This disc carries the bristles that scrub solar glass. Take its top face as z = 0; the glass is at z −62. It should sweep about 280 mm, and a second brush turns 300 mm away.

A steel spigot drives it with 3 N m. Its 31 mm collar rests on top. Its hexagon, 16.9 across flats, reaches z −11.5, and an 11.5 mm stub goes on to z −15. There a 16 mm washer and a screw head hold the disc, ending at z −21. No steel may ever reach the glass.

The nylon tufts are 5.5 mm bundles, stapled 6.5 mm deep. Water jets come down at a slant and cross the disc between radius 82 and 67. Up to 50 N can rest on one edge, once a turn at 130 rpm. It is a wear part, always wet, and has to be cheap. First fit takes 8,000 a year.

A cheap wet part that has to hold staples suits moulded polypropylene. The plate is 280 mm across and 9 mm thick, cored from below to a 2.8 mm skin. Three windows between radius 43 and 93 let the water through and leave three spokes.

Four rows hold 306 tufts. The outer row leans out by 3°, but its holes taper by 3.6° a side, so the moulding still draws straight.

The hub goes down to z −23, 2 mm lower than the screw head in its well, so plastic meets the glass first. Two 3 mm ribs under each spoke start at the hub's full depth. With 50 N on the outer tufts, a spoke sees 50 × 92 mm = 4.6 N m at the window's inner edge. If it bears this alone, its roughly 480 mm³ see about 10 MPa. Further out the ribs are shallower and the stress is higher: at radius 82 it is 50 × 53 mm = 2.65 N m on roughly 210 mm³, about 13 MPa. That is well below yield, but it repeats every turn, so fatigue has to be tested.

The part in CadQuery (millimetres):

```python
"""Brush plate."""

import math
import cadquery as cq

SIDES = (-1, 1)  # left, right
PLATE_Z = 62  # top of the brush plate above the glass; DRIVE_Z and HUB_Z are also heights above the glass
STUB_D = 11.5
DRIVE_Z = 47
PLATE_D, PLATE_T, PLATE_SKIN, PLATE_RIB, PLATE_EDGE_R = 280, 9, 2.8, 2, 4.5
WINDOW_R, WINDOW_ANGLE, WINDOW_CORNER, WINDOW_DEPTH, SPOKES = (43, 93), 74, 4, 6, 3
HUB_D, HUB_Z, HUB_AF, HUB_FLOOR, HUB_WELL_D = 26, 39, 17, 3.3, 17  # washer and screw lie 2 deep in the hub's well: no steel can meet the glass
SPOKE_RIB, RIB_OFF, RIB_SPLAY, RIB_FILLET, RIB_FULL_R = 3, 4, 10, 2.5, 17  # two ribs under each spoke, as deep as the hub out to this radius
TUFT_ROWS = [(135, 84, 3), (125, 80, 1.5), (115, 74, 0), (105, 68, -1.5)]  # radius, tufts, outward lean of hole and tuft
TUFT_D, TUFT_DEPTH, TUFT_TAPER, TUFT_RIB = 5.5, 6.5, 3.6, 8  # each hole tapers more than it leans, so that the plate draws


def polar(r, angle):
    return r * math.cos(math.radians(angle)), r * math.sin(math.radians(angle))


def slope(angle):
    return math.tan(math.radians(angle))


def spin(angle, axis=(0, 0, 1)):
    return cq.Location((0, 0, 0), axis, angle)


def turned(points):
    """A round piece, from the (radius, height) points of its half section."""
    return cq.Workplane("XZ").polyline(points).close().revolve(360, (0, 0, 0), (0, 1, 0))


def peg(d, start, end, draft):
    """A drafted round, d across at height start, that narrows toward height end."""
    return turned([(0, start), (d / 2, start), (d / 2 - abs(end - start) * slope(draft), end), (0, end)])


def drafted(outline, start, depth, draft):
    """A drafted block that narrows downward from the outline at height start."""
    foot = outline.offset2D(-depth * slope(draft), "intersection")[0]
    wires = [outline.moved(cq.Location((0, 0, start))), foot.moved(cq.Location((0, 0, start - depth)))]
    return cq.Workplane(obj=cq.Solid.makeLoft(wires, True))


def at_spokes(solid):
    """A copy of the solid for each spoke."""
    return solid.newObject([solid.val().moved(spin(360 / SPOKES * i)) for i in range(SPOKES)])


def window(grow):
    """Outline of one window of the plate, about the -x axis."""
    outline = (
        cq.Sketch()
        .polygon([(0, 0), polar(PLATE_D, 180 - WINDOW_ANGLE / 2), polar(PLATE_D, 180 + WINDOW_ANGLE / 2), (0, 0)])
        .circle(WINDOW_R[1], mode="i")
        .circle(WINDOW_R[0], mode="s")
        .vertices()
        .fillet(WINDOW_CORNER)
        .reset()
        .wires()
        .val()
    )
    return outline.offset2D(grow)[0] if grow else outline


def plate_skin():
    """The brush plate before its underside is cored out; z = 0 is its top."""
    return (
        peg(PLATE_D, -PLATE_T, 0, 2)
        .edges(">Z")
        .fillet(PLATE_EDGE_R)
        .cut(at_spokes(drafted(window(0), 0, WINDOW_DEPTH, 3)))
        .faces(">Z")
        .edges()
        .filter(lambda e: e.Length() < PLATE_D)  # the windows, not the rim
        .fillet(1.2)
    )


def tuft_places(row):
    r, count, lean = TUFT_ROWS[row]
    start = 180 / count * (row % 2)
    return [
        spin(start + 360 / count * i) * cq.Location((r, 0, -PLATE_T)) * spin(-lean, (0, 1, 0))
        for i in range(count)
    ]


def hub_and_ribs(reach):
    """The hub with the ribs of all spokes, which run into it at its full depth and rise to the ring of tufts."""
    foot = HUB_Z - PLATE_Z
    ribs = [
        spin(360 / SPOKES * i) * cq.Location((0, s * RIB_OFF, 0)) * spin(s * RIB_SPLAY) * cq.Location((reach / 2, 0, 0))
        for i in range(SPOKES)
        for s in SIDES
    ]
    plan = (
        cq.Sketch()
        .circle(HUB_D / 2)
        .push(ribs)
        .rect(reach, SPOKE_RIB)
        .reset()
        .clean()
        .vertices(cq.selectors.BoxSelector((-HUB_D, -HUB_D, -1), (HUB_D, HUB_D, 1)))
        .fillet(RIB_FILLET)
        .reset()
        .wires()
        .val()
    )
    envelope = turned([(0, 0), (reach + 2, 0), (reach + 2, 1 - PLATE_T), (RIB_FULL_R, foot), (0, foot)])
    return drafted(plan, -1, -1 - foot, 0.5).intersect(envelope)


def hub_socket():
    """The hexagon that the spigot drives, and the hole for its stub."""
    seat = DRIVE_Z - PLATE_Z
    depth = -seat - HUB_FLOOR
    corner_r = (HUB_AF / 2 + depth * slope(0.5)) / math.cos(math.radians(30))
    hexagon = cq.Wire.makePolygon([cq.Vector(*polar(corner_r, 30 + 60 * i)) for i in range(6)], close=True)
    return drafted(hexagon, 0, depth, 0.5).union(peg(STUB_D + 0.3, -depth, seat, 1))


def plate_blank():
    """The brush plate without its tuft holes."""
    frame = drafted(window(PLATE_RIB + 0.3), -1, WINDOW_DEPTH - 1, 2)
    length = WINDOW_R[0] - 1
    rib = drafted(cq.Workplane("XY").center(-length / 2, 0).rect(length, PLATE_RIB).val(), -1, WINDOW_DEPTH - 1, 1)
    inner = TUFT_ROWS[-1][0] - TUFT_RIB / 2
    hollow = peg(2 * inner, -PLATE_T, -PLATE_SKIN, 2).cut(at_spokes(frame)).cut(at_spokes(rib))
    for (outside, _, _), (inside, _, _) in zip(TUFT_ROWS, TUFT_ROWS[1:]):  # grooves between the tuft rows
        a, b = inside + TUFT_RIB / 2, outside - TUFT_RIB / 2
        hollow = hollow.union(
            turned([(a - 0.1, -PLATE_T), (b + 0.1, -PLATE_T), (b - 0.1, -PLATE_SKIN), (a + 0.1, -PLATE_SKIN)])
        )
    return (
        plate_skin()
        .cut(hollow)
        .union(hub_and_ribs(inner + 1))
        .cut(hub_socket())
        .cut(peg(HUB_WELL_D, HUB_Z - PLATE_Z, DRIVE_Z - PLATE_Z, 1))
    )


tuft_hole = peg(TUFT_D + 0.6 * slope(TUFT_TAPER), -0.3, TUFT_DEPTH, TUFT_TAPER)
tuft_holes = tuft_hole.newObject(
    [tuft_hole.val().moved(place) for row in range(len(TUFT_ROWS)) for place in tuft_places(row)]
)

result = plate_blank().cut(tuft_holes)
```
